A 34 g caged drone lands on this part and carries everything in it. From the ground and central axis it holds four upright 6 × 15 mm motors, 30.4 mm out on the diagonals with faces at 22.6 mm, each with two 0.5 mm leads running in to the board; a 7 × 17 × 27 mm cell on centre, long along Y; a 27 mm square board, underside at 14.5 mm, with a 5.2 mm wide tab over each light sleeve that reaches 17.2 mm out along Y; a cover landing at 17.8 mm and, on its screw bosses, at 16.5 mm, with 1.4 mm screws from below 22.3 mm along the diagonals and 0.85 mm clockwise; 5.4 mm light sleeves facing ±Y at 9.8 mm; and, facing down, 5.4 mm tubes at ±(11.7, 4.8), a 4.6 mm button at (12.7, −3) and a 2.45 × 7.5 mm socket at (−11.3, 3.4). An upper guard joins at 27 mm on a 115 mm circle, with 1.3 mm pins at radius 55.3 on X and Y and screws at 54.4 on the diagonals; allow 15 N sideways on rim or foot, 200,000 a year, mirror gold, straight-opening tools.

One ABS injection moulding does all of this and takes a bright metallised coat. The core comes from above and forms the hub, board pocket and motor seats. The sleeve slots open upward, so the tool needs no slides.

Each motor stands on a ledge at 7.6 mm in a 7.9 mm pod, gripped by three crush ribs that measure 5.8 mm across. The pod runs down into a 3.9 mm peg, which is the foot. A 15 N knock 1 mm up puts 60 N·mm on the peg's root, about 10 MPa.

The hub is 34.4 mm across with 1.15 mm walls. Its floor is 1.4 mm thick, because the sprue enters there and feeds the thinner walls. Spokes and three rings carry load out to eight rim plates and leave the rest open for air. Screw heads for the upper guard sit in wells, 2.4 mm below the joint.

The part in FreeCAD (millimetres):

```python
"""Lower cage."""

import FreeCAD as App
import Part
from FreeCAD import Vector
from math import cos, hypot, radians, sin, sqrt, tan

WALL = 0.95
DRAFT = 1
RIB_DRAFT = 0.6
SEAT_DRAFT = 0.8
CAGE_R = 57.5
SEAM_Z = 27
RIM_LEAN, RIM_T = 4, 1.3
LOWER_RING_R = 55.8  # inside
LOWER_RING_Z = (21.9, 23.4)
PLATES = 8
PLATE_W = 10.5
PLATE_FILLET = 1.8
POST_R = 55.3
PIN_D = 1.3
PIN_PLAY = 0.2
SOCKET_POST_D, SOCKET_DEPTH = 3.9, 4.2  # round the pin's hole, which also cores it
RIM_SCREW_R = 54.4
FORK_W = 4.9
RIM_SEAT_Z = 24.6
SPOKE_W = 3.1
DECK_Z = 17.8
DECK_T = 1.3
OUTER_RING = (51.2, 52.5)
OUTER_RING_Z = (15.9, 17.3)
BAND_R, BAND_Z, RING_T = 41, 13.7, 1.2
BAND_NOTCH_W, BAND_NOTCH_Z = 12, 15
INNER_RING_Z = 16.3
STAY_W, STAY_Z = 1.5, 15.4
STAY_PAD_D = 2.2  # ejector pads where the stays cross the band
HUB_R, HUB_T = 17.2, 1.15
HUB_Z = 3
FLOOR_Z = 4.4  # the floor takes the sprue, and is thicker than the walls that it feeds
HUB_FILLET = 1
TRAY_Z = 13.5  # underside of the arms
CHANNEL_W = 4.8
CHEEK_T, CHEEK_Z = 1.3, 9
STOP_Y, STOP_T, STOP_TOP = 9.5, 1.2, 7.5  # ribs beside the cell
CELL_PLAY = 0.5
BAFFLE_POCKET = (6, 1, 2.6)  # cores the foot of each baffle from below
DIMPLE_D, DIMPLE_H = 2, 0.6  # where the sprue is drilled off
ROTOR_PITCH = 43
ROTOR_R = hypot(ROTOR_PITCH, ROTOR_PITCH) / 2
POD_D, POD_Z = 7.9, 5
PEG_D, PEG_CORE_D = 3.9, 2
POD_WINDOW_W, POD_WINDOW_Z = 4.4, 9.1
LEAD_ROOM_D, LEAD_ROOM_Z = 4.9, 6
GROOVE_AT, GROOVE_D = 3.15, 1.6  # the leads climb beside the can
MOTOR_D, MOTOR_L = 6, 15
MOTOR_SEAT_D = 6.04
CRUSH_RIBS, CRUSH_W, CRUSH_GRIP = 3, 0.8, 0.2  # knife-edged ribs that the can flattens, tight on the diameter
MOTOR_Z = 22.6  # front face
LEAD_IN = 0.3
ARM_SCREW_AT = (22.3, -0.85)  # along the arm, and across it to leave the leads one side
PILLAR_D, PILLAR_Z = 3.6, (13, 16.5)  # the lower cage's half of the boss for the cover's screw
PINCH_W = 0.9  # a rib pinches both leads against the pillar
CLEAR_D = 1.6
COUNTERBORE_D = 3
BOARD_W = 27
BOARD_Z = 14.5
BOARD_PLAY = 0.25
CELL_L = 25
CELL_W = 17
GUARD_L = 2
BAY_Y = (CELL_L + GUARD_L) / 2 + CELL_PLAY
SENSOR_Z = 9.8
PORT_W = 5.9
BAFFLE_T = 1.35  # a baffle parts each port from the cell's bay and shuts the sleeve's rear
PORT_Y = BAY_Y + BAFFLE_T
SLEEVE_MOUTH_Y = 24.5
DOWN_AT, RECEIVER_AT = (-11.7, -4.8), (11.7, 4.8)  # emitter and receiver look down from either side of the cell
FITTING_PLAY = 0.3
TUBE_D = 5.4
JACK_AT = (-11.3, 3.4)
JACK_OPENING = (1.85, 6.9)
JACK_SHELL = 0.3
BUTTON_AT = (12.7, -3)
BUTTON_D = 4.6
BUTTON_PLAY, BUTTON_GAP = 0.15, 0.35  # in its guide and under the switch
FLANGE_T = 1.2
GUIDE_T = 1.25
SWITCH_H = 1.9
BUTTON_TOP = BOARD_Z - SWITCH_H - BUTTON_GAP
GUIDE_Z = BUTTON_TOP - FLANGE_T


def lean(height, angle=DRAFT):
    return height * tan(radians(angle))


def rim_r(z):
    return CAGE_R - lean(abs(z - SEAM_Z), RIM_LEAN)


def spun(shape, angle):
    return shape.rotated(Vector(0, 0, 0), Vector(0, 0, 1), angle)


def moved(shape, at):
    return shape.translated(Vector(at[0], at[1], 0))


def prism(points, direction):
    return Part.Face(Part.makePolygon(points + points[:1])).extrude(direction)


def rounded(solid, radius, *centres):
    """Fillets the edges that have these centres."""
    edges = [e for e in solid.Edges if any(e.CenterOfMass.distanceToPoint(c) < 0.01 for c in centres)]
    return solid.makeFillet(radius, edges)


def turned(*points):
    """A solid of revolution about Z through (radius, height) points."""
    profile = [Vector(r, 0, z) for r, z in points]
    face = Part.Face(Part.makePolygon(profile + profile[:1]))
    return face.revolve(Vector(0, 0, 0), Vector(0, 0, 1), 360)


def drafted(d, z, to, angle=DRAFT, x=0):
    """A round boss or core pin, d across at z, that widens toward the height "to"."""
    height = abs(to - z)
    return Part.makeCone(d / 2, d / 2 + lean(height, angle), height, Vector(x, 0, z), Vector(0, 0, to - z))


def pilot_hole(z, d, depth, x=0, lead_in=LEAD_IN):
    """A cored hole with a lead-in, from the face at z; depth is negative downward."""
    hole = turned((0, z), (d / 2 + lead_in, z), (d / 2, z + (lead_in if depth > 0 else -lead_in)), (d / 2, z + depth), (0, z + depth))
    return moved(hole, (x, 0))


def rectangle(at, length, width, z):
    x, y = at
    a, b = length / 2, width / 2
    return Part.makePolygon([Vector(x - a, y - b, z), Vector(x + a, y - b, z), Vector(x + a, y + b, z), Vector(x - a, y + b, z), Vector(x - a, y - b, z)])


def rounded_rectangle(at, length, width, r, z):
    x, y = at
    a, b = length / 2 - r, width / 2 - r
    arcs = []
    for k, (cx, cy) in enumerate(((a, b), (-a, b), (-a, -b), (a, -b))):
        turns = [radians(90 * k + t) for t in (0, 45, 90)]
        arcs.append([Vector(x + cx + r * cos(t), y + cy + r * sin(t), z) for t in turns])
    edges = []
    for k in range(4):
        edges.append(Part.makeLine(arcs[k - 1][2], arcs[k][0]))
        edges.append(Part.Arc(*arcs[k]).toShape())
    return Part.Wire(edges)


def slot(at, length, width, z):
    """A slot along X, of this overall length."""
    x, y = at
    r = width / 2
    s = length / 2 - r
    return Part.Wire([
        Part.makeLine(Vector(x - s, y - r, z), Vector(x + s, y - r, z)),
        Part.Arc(Vector(x + s, y - r, z), Vector(x + s + r, y, z), Vector(x + s, y + r, z)).toShape(),
        Part.makeLine(Vector(x + s, y + r, z), Vector(x - s, y + r, z)),
        Part.Arc(Vector(x - s, y + r, z), Vector(x - s - r, y, z), Vector(x - s, y - r, z)).toShape(),
    ])


def tapered(outline, at, length, width, z, to, angle):
    """A rectangle or slot, sized at z, that widens toward the height "to"."""
    spread = 2 * lean(abs(to - z), angle)
    return Part.makeLoft([outline(at, length, width, z), outline(at, length + spread, width + spread, to)], True, True)


def rim_gaps(ring_z):
    """The eight openings between the plates, from a rim ring to past the seam."""
    half = CAGE_R * sin(radians(180 / PLATES)) - PLATE_W / 2
    reach = SEAM_Z - ring_z + 1
    wide = half + lean(reach, 3)
    x = CAGE_R - 8
    gap = prism([Vector(x, -half, ring_z), Vector(x, half, ring_z), Vector(x, wide, ring_z + reach), Vector(x, -wide, ring_z + reach)], Vector(10, 0, 0))
    gap = rounded(gap, PLATE_FILLET, Vector(x + 5, -half, ring_z), Vector(x + 5, half, ring_z))
    return [spun(gap, (k + 0.5) * 360 / PLATES) for k in range(PLATES)]


def around(shape, first=0):
    return [spun(shape, first + 90 * k) for k in range(4)]


def both_ways(shape):
    return [shape, spun(shape, 180)]


DISH_TOP = [(BAND_R + 1, DECK_Z), (OUTER_RING[0], OUTER_RING_Z[1]), (LOWER_RING_R, LOWER_RING_Z[1])]
DISH_UNDER = [(rim_r(LOWER_RING_Z[0]) - 0.4, LOWER_RING_Z[0]), (OUTER_RING[1] - 0.9, OUTER_RING_Z[0] - 0.2), (BAND_R + 1, DECK_Z - DECK_T)]


def tray(grow, z):
    """The board's square pocket with the four arm channels, from the deck down to z."""
    side = BOARD_W + 2 * (BOARD_PLAY + grow)
    length = 2 * (ROTOR_R - MOTOR_D / 2 - WALL + 3 * grow)
    channel = tapered(rectangle, (0, 0), length, CHANNEL_W + 2 * grow, DECK_Z, z, -DRAFT)
    return [tapered(rectangle, (0, 0), side, side, DECK_Z, z, -DRAFT)] + [spun(channel, angle) for angle in (45, 135)]


def port(grow=0):
    """The slot, open to the top, in which a side sleeve lies."""
    half, high = PORT_W / 2 + grow, DECK_Z - SENSOR_Z
    y = -(PORT_Y - WALL / 2)
    left, right = Vector(-half, y, SENSOR_Z), Vector(half, y, SENSOR_Z)
    outline = Part.Wire([
        *Part.makePolygon([right, Vector(half + lean(high), y, DECK_Z), Vector(-half - lean(high), y, DECK_Z), left]).Edges,
        Part.Arc(left, Vector(0, y, SENSOR_Z - half), right).toShape(),
    ])
    return Part.Face(outline).extrude(Vector(0, -(ROTOR_R - PORT_Y + WALL / 2 - (0.2 if grow else 0.7)), 0))


def motor_seat():
    tail, seat_r = MOTOR_Z - MOTOR_L, MOTOR_SEAT_D / 2
    seat = turned((0, 1), (PEG_CORE_D / 2 - lean(5), 1), (PEG_CORE_D / 2, LEAD_ROOM_Z), (LEAD_ROOM_D / 2, LEAD_ROOM_Z), (LEAD_ROOM_D / 2 + lean(2), tail), (seat_r, tail),
                  (seat_r + lean(DECK_Z - tail, SEAT_DRAFT), DECK_Z - LEAD_IN), (seat_r + LEAD_IN, DECK_Z), (0, DECK_Z))
    seat = spun(seat, 180)  # its seam falls in the groove

    def knife(r, z):
        x = (MOTOR_D - CRUSH_GRIP + CRUSH_W) / 2
        return Part.makePolygon([Vector(x + r, 0, z), Vector(x, r, z), Vector(x - r, 0, z), Vector(x, -r, z), Vector(x + r, 0, z)])

    top = DECK_Z - 1.5
    crush = Part.Face(knife(CRUSH_W / 2, tail)).extrude(Vector(0, 0, top - tail))
    tip = Part.makeLoft([knife(CRUSH_W / 2, top), knife(CRUSH_W / 2 - lean(1, 14) * sqrt(2), top + 1)], True, True)  # lead-in
    seat = seat.cut([spun(s, k * 360 / CRUSH_RIBS) for k in range(CRUSH_RIBS) for s in (crush, tip)])
    return seat.multiFuse([
        tapered(slot, (-GROOVE_AT + 1, 0), 2 + GROOVE_D, GROOVE_D, LEAD_ROOM_Z, DECK_Z, RIB_DRAFT),
        tapered(rectangle, (-GROOVE_AT - 0.5, 0), 3, GROOVE_D + 0.6, BOARD_Z, DECK_Z, DRAFT),  # the leads turn into the arm
    ]).removeSplitter()


def lower_hollows():
    """What the core forms below the deck: hub, tray, sensor slots and motor seats."""
    room_r = HUB_R - HUB_T
    baffle_w, baffle_slope = PORT_W + 2 * WALL, lean(BOARD_Z - FLOOR_Z, RIB_DRAFT)

    tie_l = HUB_R - BAY_Y
    ribs = both_ways(tapered(rectangle, (0, BAY_Y + WALL / 2 + tie_l / 2), baffle_w, tie_l, BOARD_Z, FLOOR_Z, RIB_DRAFT))  # ties the baffle to the wall
    for x in (CELL_W / 2 + CELL_PLAY + 3, -CELL_W / 2 - CELL_PLAY - 3):
        ribs += both_ways(tapered(rectangle, (x, STOP_Y), 6, STOP_T, STOP_TOP, FLOOR_Z, RIB_DRAFT))
    ribs.append(moved(drafted(BUTTON_D + 2 * (BUTTON_PLAY + GUIDE_T), GUIDE_Z, FLOOR_Z, RIB_DRAFT), BUTTON_AT))

    baffle = tapered(rectangle, (0, BAY_Y + (BAFFLE_T + baffle_slope) / 2), baffle_w, BAFFLE_T - baffle_slope, BOARD_Z, FLOOR_Z, RIB_DRAFT)

    # the cover's boss lands on the pillar, over the leads
    along, across = ARM_SCREW_AT
    pillar = spun(tapered(slot, (across - 1, -along), 2 + PILLAR_D, PILLAR_D, PILLAR_Z[1], BOARD_Z, RIB_DRAFT), 90)
    pinch = spun(tapered(slot, (across + PILLAR_D / 2 + PINCH_W + 1, -along), 2, WALL, PILLAR_Z[1], BOARD_Z, RIB_DRAFT), 90)

    hollows = spun(drafted(2 * room_r, FLOOR_Z, DECK_Z), 90)
    hollows = hollows.multiFuse(tray(lean(DECK_Z - BOARD_Z), BOARD_Z)).removeSplitter()
    hollows = hollows.cut(ribs)
    hollows = hollows.multiFuse(both_ways(port())).removeSplitter()
    hollows = hollows.cut(both_ways(baffle) + around(pillar, 45) + around(pinch, 45))

    openings = around(moved(motor_seat(), (ROTOR_R, 0)), 45)
    for at, d, top, mouth in ((BUTTON_AT, BUTTON_D + 2 * BUTTON_PLAY, GUIDE_Z, LEAD_IN / 3), *((at, TUBE_D + 2 * FITTING_PLAY, FLOOR_Z, LEAD_IN) for at in (DOWN_AT, RECEIVER_AT))):
        openings.append(moved(turned((0, HUB_Z), (d / 2, HUB_Z), (d / 2 + lean(top - HUB_Z, RIB_DRAFT), top - mouth), (d / 2 + mouth, top), (0, top)), at))
    jack = []
    for z in (HUB_Z, FLOOR_Z):
        grow = lean(z - HUB_Z, 14)  # the whole hole is its lead-in
        length, width = (side + 2 * (JACK_SHELL + FITTING_PLAY + grow) for side in JACK_OPENING)
        jack.append(rounded_rectangle(JACK_AT, length, width, 0.6 + grow, z))
    openings.append(Part.makeLoft(jack, True, True))
    return hollows.multiFuse(openings).removeSplitter()


def screw_wells():
    """The holes from below for the rim's screws and the cover's."""
    holes = [
        drafted(COUNTERBORE_D, RIM_SEAT_Z, STAY_Z, 1.5 * DRAFT, RIM_SCREW_R),
        drafted(CLEAR_D, SEAM_Z, RIM_SEAT_Z, 2 * DRAFT, RIM_SCREW_R),
        moved(pilot_hole(PILLAR_Z[0], CLEAR_D, PILLAR_Z[1] - PILLAR_Z[0], lead_in=LEAD_IN / 2), ARM_SCREW_AT),
    ]
    return [h for hole in holes for h in around(hole, 45)]


low, high = LOWER_RING_Z
between = 180 / PLATES  # seams lie between the plates and spokes

rim = turned((CAGE_R, SEAM_Z), (CAGE_R - RIM_T, SEAM_Z), (CAGE_R - RIM_T - lean(SEAM_Z - high, RIB_DRAFT), high), (LOWER_RING_R, high), (LOWER_RING_R + lean(high - low), low), (rim_r(low), low))
rim = spun(rim, between).cut(rim_gaps(high))

# the dish is open between its eight spokes
dish = turned((HUB_R - WALL / 2, DECK_Z), *DISH_TOP, (DISH_UNDER[0][0], high), *DISH_UNDER, (HUB_R - WALL / 2, DECK_Z - DECK_T))
dish = spun(dish, between)
spokes = []
for width, first in ((SPOKE_W, 0), (STAY_W, 45)):
    bar = tapered(rectangle, (0, 0), 2 * (CAGE_R + 4), width, OUTER_RING_Z[0] - 0.5, high + 0.5, RIB_DRAFT)
    spokes += [dish.common(spun(bar, first + angle)) for angle in (0, 90)]

rings = []
for r, z in ((BAND_R, BAND_Z), (ROTOR_R, INNER_RING_Z)):
    top = RING_T / 2 + lean(DECK_Z - z, RIB_DRAFT)
    rings.append(turned((r - RING_T / 2, z), (r + RING_T / 2, z), (r + top, DECK_Z), (r - top, DECK_Z)))
# the notch lets the side beams out
half = (BAND_NOTCH_W + 3) / 2
top = half - 2 / tan(radians(50))
notch = prism([Vector(-half, -CAGE_R, BAND_NOTCH_Z - 2), Vector(half, -CAGE_R, BAND_NOTCH_Z - 2), Vector(top, -CAGE_R, BAND_NOTCH_Z), Vector(-top, -CAGE_R, BAND_NOTCH_Z)], Vector(0, 2 * CAGE_R, 0))
notch = rounded(notch, 1.5, Vector(-top, 0, BAND_NOTCH_Z), Vector(top, 0, BAND_NOTCH_Z))
rings[0] = rings[0].cut(notch)
(inner, outer), (under, over) = OUTER_RING, OUTER_RING_Z
rings.append(turned((inner, over), (inner + lean(over - under), under), (outer - 0.5, under), (outer - lean(1), under + 0.6), (outer, over)))

# from a pod to the outer ring
profile = [(ROTOR_R, STAY_Z), (BAND_R, STAY_Z), (OUTER_RING[0] + 0.3, OUTER_RING_Z[0] + 0.2), (OUTER_RING[0] + 0.3, DECK_Z - 1), (ROTOR_R, DECK_Z - 1)]
stay = prism([Vector(x, -WALL / 2, z) for x, z in profile], Vector(0, WALL, 0))
stay = stay.fuse(drafted(STAY_PAD_D, STAY_Z, DECK_Z, DRAFT, BAND_R))

bound = turned((0, SEAM_Z), (0, DISH_UNDER[1][1]), DISH_UNDER[1], DISH_UNDER[0], (CAGE_R - WALL / 2, SEAM_Z))
bound = spun(bound, between)
fork = tapered(slot, (RIM_SCREW_R + 2, 0), 4 + FORK_W, FORK_W, SEAM_Z, STAY_Z, DRAFT)  # the screw's well opens on the flank
socket = drafted(SOCKET_POST_D, SEAM_Z, OUTER_RING_Z[0], RIB_DRAFT, POST_R)
posts = around(fork.common(bound), 45) + around(socket.common(bound))

hub = rounded(drafted(2 * HUB_R, HUB_Z, DECK_Z), HUB_FILLET, Vector(0, 0, HUB_Z))
hub = hub.multiFuse(tray(WALL + lean(DECK_Z - TRAY_Z), TRAY_Z) + around(moved(drafted(PILLAR_D, PILLAR_Z[0], TRAY_Z), ARM_SCREW_AT), 45)).removeSplitter()

pocket = tapered(slot, (0, BAY_Y + WALL + BAFFLE_POCKET[1] / 2), BAFFLE_POCKET[0], BAFFLE_POCKET[1], HUB_Z, HUB_Z + BAFFLE_POCKET[2], -DRAFT)

mouth = -SLEEVE_MOUTH_Y
side = [(-HUB_R + 0.7, DECK_Z), (-ROTOR_R, DECK_Z), (-ROTOR_R, INNER_RING_Z), (mouth - 0.5, INNER_RING_Z - 2), (mouth, CHEEK_Z), (-HUB_R + 0.7, CHEEK_Z)]
cheeks = prism([Vector(-PORT_W, y, z) for y, z in side], Vector(2 * PORT_W, 0, 0))
cheeks = rounded(cheeks, 1.5, Vector(0, mouth, CHEEK_Z)).common(port(CHEEK_T))

pod = spun(rounded(drafted(POD_D, POD_Z, DECK_Z), 0.5, Vector(0, 0, POD_Z)), 180)
peg = rounded(drafted(PEG_D, 0, POD_Z), 0.3, Vector(0, 0, 0))
pod = pod.multiFuse([peg, drafted(GROOVE_D + 2 * WALL, POD_Z, DECK_Z, RIB_DRAFT, -GROOVE_AT)]).removeSplitter()

windows = []
y = -(ROTOR_PITCH / 2 + PEG_D / 2 + 0.3)
height = POD_WINDOW_Z - POD_Z + 1
half = (POD_WINDOW_W + 0.2) / 2
top = half - height / tan(radians(87))
for x in (-ROTOR_PITCH / 2, ROTOR_PITCH / 2):
    foot = POD_WINDOW_Z - height
    opening = prism([Vector(x - half, y, foot), Vector(x + half, y, foot), Vector(x + top, y, POD_WINDOW_Z), Vector(x - top, y, POD_WINDOW_Z)], Vector(0, -POD_D / 2, 0))
    opening = rounded(opening, 1, Vector(x - top, y - POD_D / 4, POD_WINDOW_Z), Vector(x + top, y - POD_D / 4, POD_WINDOW_Z))
    windows += both_ways(opening)

cage = hub.multiFuse(spokes + [rim] + rings).removeSplitter()
cage = cage.multiFuse(posts + around(stay, 45)).removeSplitter()
cage = cage.multiFuse(around(moved(pod, (ROTOR_R, 0)), 45) + both_ways(cheeks)).removeSplitter()
cage = cage.cut(lower_hollows())
dimple = Part.makeCone(DIMPLE_D / 2, 0, DIMPLE_H, Vector(0, 0, HUB_Z))
cage = cage.cut(windows + both_ways(pocket) + [dimple])
cage = cage.cut(screw_wells() + around(pilot_hole(SEAM_Z, PIN_D + PIN_PLAY, -SOCKET_DEPTH, POST_R)))

result = cage.removeSplitter()
Part.show(result)
```
